- Leads a pool cleaner's jet from the propeller's tube to the outlet, at up to 17 m³/h and 0.09 bar.
- Datum: the centre of the outlet flap's seat, z along the jet, y up.
- The propeller's tube, 63 mm bore and 68 outside, meets the jet's axis at z = -21, at 39°, coming from the +y side. Its end is cut at half that angle.
- The flap, a disc 61 mm across but cut straight at y = 29 beside its hinge, closes on z = 0. Its 3 mm hinge pins at y = 29.5 lie in open seats that this part must shut from behind.
- The outlet's outline, seen along z, is a rounded triangle: radius 38 about (0, 8) and 20 about (±42, -17). Its frame ends at z = 0 in a ring 69 mm across and two bosses, for 3.5 mm screws at (±54, -22).
- The cover's inner face lies at z = 8, falling 9° toward +y. Its opening is 3 mm inside the triangle. Frame and duct must grip it.
- No opening over 5.6 mm.
- 20,000 a year.

The water turns by 39° at the joint, so the duct is cut at 19.5° to match the tube, with a small gap. There its bore is slightly wider than the tube's, so no edge faces the flow. It narrows to a 59 mm nozzle, which leaves the 61 mm flap a seat 1 mm wide, except at the hinge. There the flap's straight edge stops up to 0.5 mm short of the nozzle's edge, over 11 mm; the slit of about 4 mm² leaks a little, at 0.1% of the nozzle's area.

Eight vanes and one cross vane guard the nozzle. They are 1.45 mm thick and 6 mm deep, at 6.7 mm pitch; the slots are at most 5.5 mm.

A 2.5 mm flange follows the triangle and shuts the hinge seats. On it a rim rises to the cover's inner face, outside the opening. It is left out along the lower edge, below y = -32, so there only the frame bears on the cover. The two screws draw the frame and this rim together, with the cover's wall between them, so the cover needs no bosses here.

ABS is stiff and holds its size, and the duct lies out of the sun. It is injection moulded, parted at the flap's seat, with the tube drafted toward the joint.

The part in CadQuery (millimetres):

```python
"""Rear duct."""

import math
import cadquery as cq

WALL = 3  # of the cover
DRAFT = 1
REAR_JET = (110, 39, 21)
FACE_Z = 11
FACE_TILT = 9
LOBES = [(0, 8, 38), (-42, -17, 20), (42, -17, 20)]  # x, y, radius
FLANK_R = 500
SHROUD_R = 31.3
SHROUD_WALL = 2.4
VANES, VANE_PITCH, VANE_T, VANE_L = 8, 6.7, 1.45, 6  # the slots stop a child's finger (5.6, IEC 61032 probe 19)
NOZZLE_R, NOZZLE_L, FLANGE_T, BEZEL_SCREWS = 29.5, 9, 2.5, [(-54, -22), (54, -22)]
FACE = cq.Plane(
    origin=(0, 0, FACE_Z),
    xDir=(1, 0, 0),
    normal=(0, math.sin(math.radians(FACE_TILT)), math.cos(math.radians(FACE_TILT))),
)  # the cover's outer face


def tan(angle):
    return math.tan(math.radians(angle))


def polar(r, angle):
    return r * math.cos(math.radians(angle)), r * math.sin(math.radians(angle))


def drafted(grow, z0, z1, draft=DRAFT):
    """A prism of the outlet's outline, grown all round at z0, that narrows by the draft toward z1."""
    inset = abs(z1 - z0) * tan(draft)
    return cq.Workplane(obj=cq.Solid.makeLoft([lobed(grow, z0), lobed(grow - inset, z1)], True))


def turned(*points):
    """A solid of revolution about z through (radius, z) points."""
    return cq.Workplane("XZ").polyline(points).close().revolve(360, (0, 0, 0), (0, 1, 0))


def lobed(grow=0.0, z=0.0):
    """The outlet's rounded triangle, grown all round."""
    flanks = []
    for (x0, y0, r0), (x1, y1, r1) in zip(LOBES, LOBES[1:] + LOBES[:1]):
        span, a, b = math.hypot(x1 - x0, y1 - y0), FLANK_R - r0, FLANK_R - r1
        way = math.atan2(y1 - y0, x1 - x0) + math.acos((a * a + span * span - b * b) / (2 * a * span))
        flanks.append((x0 + a * math.cos(way), y0 + a * math.sin(way), FLANK_R))

    def facing(flank, corner):
        return math.degrees(math.atan2(corner[1] - flank[1], corner[0] - flank[0]))

    edges = []
    for k, lobe in enumerate(LOBES):
        turns = facing(flanks[k - 1], lobe), facing(flanks[k], lobe), facing(flanks[k], LOBES[(k + 1) % 3])
        for (x, y, r), start, end in ((lobe, *turns[:2]), (flanks[k], *turns[1:])):
            sweep = (end - start) % 360
            arc = [polar(r + grow, start + sweep * f) for f in (0, 0.5, 1)]
            edges.append(cq.Edge.makeThreePointArc(*(cq.Vector(x + dx, y + dy, z) for dx, dy in arc)))
    return cq.Wire.assembleEdges(edges)


_, rise, length = REAR_JET

rim = (
    drafted(-0.1, 0, 16)
    .cut(drafted(-2.4, 0, 16, -DRAFT))
    .cut(cq.Workplane(FACE).workplane(offset=-WALL).rect(200, 200).extrude(40))
    .intersect(cq.Workplane("XY", origin=(0, 18, -1)).rect(200, 100).extrude(18, taper=DRAFT))
)

shroud_r = SHROUD_R + SHROUD_WALL + 0.4
shroud = turned(
    (0, -1),
    (shroud_r, -1),
    (shroud_r - (length + 14) * tan(0.8), -length - 15),
    (0, -length - 15),
)
bore = turned(
    (0, 0),
    (NOZZLE_R, 0),
    (NOZZLE_R + 0.1, -1.2),
    (SHROUD_R + 0.2, -NOZZLE_L),
    (SHROUD_R + 0.7, -length - 16),
    (0, -length - 16),
)

vanes = (
    cq.Workplane("XY")
    .rarray(VANE_PITCH, 1, VANES, 1)
    .rect(VANE_T, 70)
    .extrude(-VANE_L, taper=DRAFT)
    .union(cq.Workplane("XY").rect(70, VANE_T).extrude(-VANE_L, taper=DRAFT))
    .intersect(cq.Workplane("XY").circle(SHROUD_R + 1).extrude(VANE_L + 1, both=True))
)

outlet = cq.Plane(
    origin=(0, 0, -length),
    xDir=(1, 0, 0),
    normal=(0, -math.sin(math.radians(rise / 2)), math.cos(math.radians(rise / 2))),
)

duct = (
    drafted(0, 0, -FLANGE_T)
    .union(shroud)
    .union(rim)
    .cut(bore)
    .union(vanes)
    .cut(cq.Workplane(outlet).workplane(offset=0.2).rect(200, 200).extrude(-60))
    .cut(cq.Workplane("XY").pushPoints(BEZEL_SCREWS).circle(3.9 / 2).extrude(4, both=True))
)

result = duct
```
